Design the fork that joins a carbon tube to the universal joint at the lower end of a robot's drive shaft. We need 120 a year.

The tube is 16 square with a 1.5 wall, and its end comes 25 mm from the joint's centre. The cross runs in two flanged bushes, 8 outside and 5 long, pressed in from between the ears; their flanges bear on faces 22 apart. The other half of the joint has ears that reach 16 from the centre, with ends rounded to 7, and must swing freely at 41°.

Torque is 10.6 N m at the peak and reverses with every pick. There must be no play between fork and tube. Keep it light, and expect daily washing.

Cross screws alone would bear on the edges of their holes in a thin carbon wall and work loose, so the fork is bonded in. It is milled from 7075. Bare, it would miss the daily washing: wet aluminium corrodes against carbon, and that would lift the bond. So it gets 10 µm of anodising all over, with the 8 mm bores to size after it, and the glue also covers the base where the tube's end meets it. The anodising is then sealed, but for the sides that go into the tube: they are masked, as glue grips open pores better.

A square spigot, 12.8 across and 30 long, fills the tube's 13 mm inside with 0.1 of glue on each side. Its corners are cut by 1 mm. Being square, it also carries torque by shape. That leaves glued flats 10.8 wide, and the bond alone sees about 10600 / 6.4 / (4 × 10.8 × 30) = 1.3 MPa. A 9 mm hole up the spigot takes out weight and leaves walls of 1.9.

The ears are 5 thick to match the bushes and 14 wide, with round ends. The opposite ears' corners sweep 17.5 mm, so the throat is 18 from the centre, which leaves 7 mm of solid base below the tube. The back corners are rounded to 8.

The part in build123d (millimetres):

```python
"""Tube yoke, about the joint's centre; drawn upside down, with the tube toward -z."""

import math
from build123d import *

DRILL_POINT = 140
LEAD = 0.5
MOUTH = 0.3
X, Y, Z = Vector(1, 0, 0), Vector(0, 1, 0), Vector(0, 0, 1)
GLUE = 0.1
YOKE_IN, YOKE_OUT, YOKE_R, YOKE_THROAT, YOKE_BASE, YOKE_THROAT_R, YOKE_BACK_R = 11, 16, 7, 18, 25, 6, 8
BUSH_D = 8  # after anodising
YOKE_LUG_Y = 16
MIDDLE_TUBE = 16
MIDDLE_WALL = 1.5
SPIGOT_L = 30
SPIGOT_BORE = 9


def at(point, out=Z, x=None):
    """A place whose z points along out."""
    out = Vector(out)
    return Plane(point, x_dir=x or (X if abs(out.X) < 0.5 else Y).project_to_plane(Plane((0, 0, 0), z_dir=out)), z_dir=out).location


def turned(*profile):
    """A solid of revolution about z, from (radius, z) corners."""
    with BuildPart() as part:
        with BuildSketch(Plane.XZ):
            Polygon(*profile, align=None)
        revolve(axis=Axis.Z)
    return part.part


def point_length(d):
    return d / 2 / math.tan(math.radians(DRILL_POINT / 2))


def drilled(d, depth):
    """A drilled hole below z = 0, with its point."""
    return turned((0, 0), (d / 2, 0), (d / 2, -depth), (0, -depth - point_length(d)))


def bored(d, depth, lead=LEAD):
    """A flat-bottomed hole below z = 0, with its lead-in."""
    mouth = [(d / 2 + lead, 0), (d / 2, -lead)] if lead else [(d / 2, 0)]
    return turned((0, 0), *mouth, (d / 2, -depth), (0, -depth))


def cut(tool, points, out=Z):
    """Takes a hole's shape out of the part in hand at each point; out is the way its mouth looks."""
    with Locations(*[at(p, out) for p in points]):
        add(tool, mode=Mode.SUBTRACT)


def square(side, corner):
    with BuildSketch() as outline:
        Rectangle(side, side)
        chamfer(outline.vertices(), corner)
    return outline.sketch


def fork(base=YOKE_BASE):
    """The two ears of a cardan yoke, on the x axis, and the base below them."""
    with BuildPart() as yoke:
        with BuildSketch(Plane.XZ) as side:
            Polygon((-YOKE_OUT, YOKE_R), (-YOKE_OUT, -base), (YOKE_OUT, -base), (YOKE_OUT, YOKE_R), (YOKE_IN, YOKE_R), (YOKE_IN, -YOKE_THROAT), (-YOKE_IN, -YOKE_THROAT), (-YOKE_IN, YOKE_R), align=None)
            fillet(side.vertices().group_by(Axis.Y)[1], YOKE_THROAT_R)
        extrude(amount=YOKE_R, both=True)
        with BuildSketch(Plane.YZ):
            with Locations((0, YOKE_R)):
                Rectangle(2 * YOKE_R, 2 * YOKE_R)
            Circle(YOKE_R, mode=Mode.SUBTRACT)
        extrude(amount=YOKE_OUT, both=True, mode=Mode.SUBTRACT)
        for s in (-1, 1):
            cut(bored(BUSH_D, YOKE_OUT - YOKE_IN, MOUTH), [X * s * YOKE_IN], X * -s)
    return yoke.part


def round_back(base):
    """Rounds the back of the yoke in hand."""
    with BuildSketch(Plane.XZ, mode=Mode.PRIVATE) as corners:
        with Locations(*[(s * (YOKE_OUT - YOKE_BACK_R / 2), YOKE_BACK_R / 2 - base) for s in (-1, 1)]):
            Rectangle(YOKE_BACK_R, YOKE_BACK_R)
        with Locations(*[(s * (YOKE_OUT - YOKE_BACK_R), YOKE_BACK_R - base) for s in (-1, 1)]):
            Circle(YOKE_BACK_R, mode=Mode.SUBTRACT)
    extrude(corners.sketch, amount=YOKE_LUG_Y, both=True, mode=Mode.SUBTRACT)


with BuildPart() as yoke:
    add(fork())
    round_back(YOKE_BASE)
    with BuildSketch(Plane.XY.offset(-YOKE_BASE)):  # bonded into the carbon tube, with glue on the base too
        add(square(MIDDLE_TUBE - 2 * MIDDLE_WALL - 2 * GLUE, 1))
    extrude(amount=SPIGOT_L, dir=-Z)
    chamfer(yoke.edges().group_by(Axis.Z)[0], LEAD)
    cut(drilled(SPIGOT_BORE, SPIGOT_L - 2), [(0, 0, -YOKE_BASE - SPIGOT_L)], -Z)

result = yoke.part
```
